- End plate of a gear pump that hangs inside an oil tank; it also takes the suction pipe.
- Datum: the pump body's rear face, drive gear axis at (0, 0), second gear at (-22, 0). The body is 68 x 76 about (-11, 0) and has a seal in its face.
- Pressure behind a bearing block pushes the plate off with about 10 kN.
- Four M8 screws, heads 13 across, at (11, ±25) and (-33, ±25).
- Suction pipe at (-11, 14): male thread M16 x 1.5, 11 long, under a 25 mm collar, with an O-ring 16 x 2. The body's inlet slot is 10 wide there.
- Oil that leaks along both gear shafts arrives at this face and must get back to the inlet.
- The tank is drawn off over the pump through a 120 mm neck centred on the drive axis.
- Yearly need: 2,000.

As a beam on screws 50 mm apart, the plate sees 10,000 x 50 / 4 = 125 N m. At 20 mm thick and 68 wide, less a 1 mm groove, that is about 31 MPa, far below the yield of 6061-T6. The thickness also gives the pipe a thread 13.5 deep with metal left beneath it. Flat bar, milled, is enough; there is no shape here that a mould would save.

The inlet is a 10 mm hole behind the M16 thread. Round its mouth a recess of 21.2, 1.5 deep, holds the O-ring, which the pipe's collar squeezes by a quarter. Air drawn in at this joint would spoil the delivery, so it doesn't rely on the thread alone.

Two grooves 2.5 wide and 1 deep run from the shaft ends to the inlet and drain the leakage. The screw holes are a plain 9 mm. The outline follows the body, with 11 mm corners that pass the neck.

The part in OpenSCAD (millimetres):

```openscad
// Pump rear cover.

$fn = 96;
eps = 0.01;

M16F = [16, 1.5, 14.5];  // d, pitch, core
CLEAR_M8 = 9;
GROOVE_W = 2.5;
CENTRES = 22;
PUMP_W = 68;
PUMP_H = 76;
PUMP_R = 11;
PUMP_X = -CENTRES / 2;
COVER_T = 20;
GEAR_AT = [[0, 0], [-CENTRES, 0]];
INLET = [PUMP_X, 14];
INLET_D = 10;
INLET_TAP = [13.5, 16];  // thread length, depth
INLET_RING_D = 21.2;  // for an O-ring 16 x 2 under the suction pipe's collar
INLET_RING_DEEP = 1.5;
MOUNT_AT = [for (s = [1, -1]) [PUMP_X + s * 22, -s * 25]];
TIE_AT = [for (p = MOUNT_AT) [p[0], -p[1]]];
DRAIN_Y = 10;
DRAIN_DEEP = 1;

// Flat-bottomed tapped hole, down from z = 0.
module tapped(thread, length, depth) {
    translate([0, 0, -length])
        cylinder(d = thread[0], h = length + eps);
    translate([0, 0, -depth])
        cylinder(d = thread[2], h = depth + eps);
}

module pump_outline() {
    translate([PUMP_X, 0])
        offset(r = PUMP_R)
            square([PUMP_W - 2 * PUMP_R, PUMP_H - 2 * PUMP_R], center = true);
}

// What a cutter of that width sweeps along a line.
module band(line, width) {
    for (i = [0 : len(line) - 2])
        hull()
            for (p = [line[i], line[i + 1]])
                translate(p) circle(d = width);
}

// From both shaft ends to the inlet, so that leaked oil builds up no pressure behind them.
drain_line = [GEAR_AT[0], [PUMP_X, DRAIN_Y], GEAR_AT[1]];

module cover() {
    difference() {
        linear_extrude(COVER_T) pump_outline();

        for (p = concat(MOUNT_AT, TIE_AT))
            translate([p[0], p[1], -eps])
                cylinder(d = CLEAR_M8, h = COVER_T + 2 * eps);

        translate([INLET[0], INLET[1], COVER_T]) {
            tapped(M16F, INLET_TAP[0], INLET_TAP[1]);
            translate([0, 0, -INLET_RING_DEEP])
                cylinder(d = INLET_RING_D, h = INLET_RING_DEEP + eps);
            translate([0, 0, -COVER_T - eps])
                cylinder(d = INLET_D, h = COVER_T + 2 * eps);
        }

        translate([0, 0, -eps])
            linear_extrude(DRAIN_DEEP + eps)
                band(drain_line, GROOVE_W);
    }
}

cover();
```
